- The fork that carries a robot's tilting head on top of its neck column.
- Datum: the tilt axis, midway between left and right; y rearward, z up, leaning 10° back.
- Column: two upright walls, outer faces at x ±23 mm, M3 threads at (y −4, z −31.5) and (y 7, z −25.5).
- Two flanged bearings on the axis, 16 mm outside, flanges outward with their inner faces at x ±26 mm.
- A 6 mm stop pin, parallel to the axis, at z 22.5 mm.
- A cover in front is screwed on from behind: its bosses end at y −21 mm, at x ±9, z −28.5 mm.
- The head's arms swing out to the front, no lower than z −18 mm.
- Room: 41 mm radius about the datum above the axis, 37 mm about the z axis below.
- A 50 N push on the head puts 302 N on the pin.
- 3,000 a year.

Two cheeks joined by a front web make a U, which I cut by laser from 3 mm aluminium and bend twice. It needs no tool of its own and slips over the column.

Bends can't line up two bearings. The 15.99 mm seats and the 5.98 mm holes for the pin are therefore reamed through both cheeks afterwards, for a light press.

The cheek is 27 mm wide at the axis, where the bearing hole weakens it most. There 302 N at 22.5 mm gives 6.8 N m, about 12 MPa over both cheeks. Above, each cheek narrows to a round lobe about the pin, which keeps it inside the cover. The two screws on each side are 12.5 mm apart and each sees some 330 N. The web stays low, so the head can swing forward over it.

CAD program (CadQuery, mm):

```python
"""Yoke. The axes are the brief's, but the origin lies 40 mm below the tilt axis, so that axis is at z = BALL_Z."""

from math import asin, cos, degrees, radians, sin
import cadquery as cq

CLEAR = 3.4
STOP_PIN = 6
PIN_PRESS = 0.02  # reamed under the size of an m6 dowel pin
BALL_Z = 40
CAP_SCREWS = ((-9, 11.5), (9, 11.5))  # they hold the cover in front
COLUMN_X = 23
YOKE_T, YOKE_BEND, YOKE_FRONT, YOKE_FROM, YOKE_TO, YOKE_R = 3, 4, -21, 3, 20, 13.5
YOKE_X = COLUMN_X + YOKE_T
YOKE_SCREWS = ((-4, 8.5), (7, 14.5))
PIVOT_SEAT = 15.99  # the outer rings are pressed
TILT_STOP_R = 22.5
TILT_STOP_LOBE = 7


def polar(r, angle, x=0, y=0):
    return x + r * cos(radians(angle)), y + r * sin(radians(angle))


def bent_block(half_width, front, r):
    """A block from the front to the back of the cheeks, its two front corners rounded."""
    return (
        cq.Workplane("XY", origin=(0, front, YOKE_FROM))
        .box(2 * half_width, YOKE_R - front, YOKE_TO - YOKE_FROM, centered=(True, False, False))
        .edges("|Z and <Y")
        .fillet(r)
    )


def yoke_cheek():
    """A cheek's flat part, drawn from the side (y, z)."""
    lean = degrees(asin((YOKE_R - TILT_STOP_LOBE) / TILT_STOP_R))
    stop_z = BALL_Z + TILT_STOP_R
    return (
        cq.Workplane("YZ", origin=(-YOKE_X, 0, 0))
        .moveTo(-YOKE_R, YOKE_FROM)
        .lineTo(YOKE_R, YOKE_FROM)
        .lineTo(YOKE_R, BALL_Z)
        .threePointArc(polar(YOKE_R, lean / 2, 0, BALL_Z), polar(YOKE_R, lean, 0, BALL_Z))
        .lineTo(*polar(TILT_STOP_LOBE, lean, 0, stop_z))
        .threePointArc((0, stop_z + TILT_STOP_LOBE), polar(TILT_STOP_LOBE, 180 - lean, 0, stop_z))
        .lineTo(*polar(YOKE_R, 180 - lean, 0, BALL_Z))
        .threePointArc(polar(YOKE_R, 180 - lean / 2, 0, BALL_Z), (-YOKE_R, BALL_Z))
        .close()
        .extrude(YOKE_T)
    )


cheek = yoke_cheek()
side = cq.Workplane("YZ", origin=(YOKE_X, 0, 0))
front = cq.Workplane("XZ", origin=(0, YOKE_FRONT, 0))

yoke = (
    bent_block(YOKE_X, YOKE_FRONT, YOKE_BEND + YOKE_T)
    .cut(bent_block(COLUMN_X, YOKE_FRONT + YOKE_T, YOKE_BEND))
    .union(cheek)
    .union(cheek.mirror("YZ"))
)
yoke = yoke.copyWorkplane(side).pushPoints(YOKE_SCREWS).hole(CLEAR)
yoke = yoke.copyWorkplane(side).pushPoints([(0, BALL_Z)]).hole(PIVOT_SEAT)
yoke = yoke.copyWorkplane(side).pushPoints([(0, BALL_Z + TILT_STOP_R)]).hole(STOP_PIN - PIN_PRESS)
yoke = yoke.copyWorkplane(front).pushPoints(CAP_SCREWS).hole(CLEAR, YOKE_T)

result = yoke
```
